The upper arm of a 5 kg robot is a straight link between shoulder and elbow. At each end a metal fitting enters it.

- Distance between the fittings' shoulders: 222 mm. Their rims are 76.1 mm across, and the link should run flush with them.
- Each fitting has a spigot 70.8 mm across and 25 mm long.
- Two 4 mm cross pins at each end, opposite each other and 12.5 mm from the shoulder, set the angle. All four lie in one plane, so that both joints stay parallel.
- Peak load from the joints: 155 N m in bending or in twist.
- Three cables pass inside.
- Light, since the shoulder lifts it; visible, wiped clean of coolant.
- 100 a year.

Drawn tube of 6061-T6, 76.1 x 3 mm, already has the right outside, so the link is sawn to length and only its ends are machined. It is painted once the fittings are glued and pinned in, so that no paint gets into the glue gap or the pin holes and the pins are covered too.

Both ends are faced and bored to 71 mm, 26 mm deep. That trues the tube for the spigots, leaves a glue gap of 0.1 mm all round and gives the spigot 1 mm of end room, so the shoulder meets the tube's face.

The weakest ring is the bored end with 2.55 mm of wall: 155 N m over 10,480 mm³ is 15 MPa, or 16 across the pin holes. The glue sees about 1.6 MPa in bending. Both are low; the wall is there for stiffness.

The four pin holes are reamed to 4.02 mm in one jig, which lines up the two ends. The pins also back up the glue.

The model, in CadQuery:

```python
"""Upper tube. Bored at both ends for the spigots."""

import cadquery as cq

LEAD_IN = 0.5
UPPER_ARM = 425
PORT = 75.5
TUBE_R, TUBE_WALL, TUBE_LAP = 38.05, 3, 25
TUBE_SEAT, LINK_PIN = 35.5, (4, 8)
FLARE = 26

UPPER_TUBE = UPPER_ARM - 2 * (PORT + FLARE)


def link_pins(radius, *heights):
    """They set a glued joint's angle, and back up its glue; painted over"""
    return (
        cq.Workplane("XZ")
        .pushPoints([(0, z) for z in heights])
        .circle((LINK_PIN[0] + 0.02) / 2)
        .extrude(radius + 1, both=True)
    )


length = UPPER_TUBE

end = [
    (TUBE_R - TUBE_WALL, TUBE_LAP + 1),
    (TUBE_SEAT, TUBE_LAP + 1),
    (TUBE_SEAT, LEAD_IN),
    (TUBE_SEAT + LEAD_IN, 0),
    (TUBE_R, 0),
]
tube = (
    cq.Workplane("XZ")
    .polyline(end + [(r, length - z) for r, z in end[::-1]])
    .close()
    .revolve(360, (0, 0, 0), (0, 1, 0))
    .cut(link_pins(TUBE_R, TUBE_LAP / 2, length - TUBE_LAP / 2))
)

result = tube
```
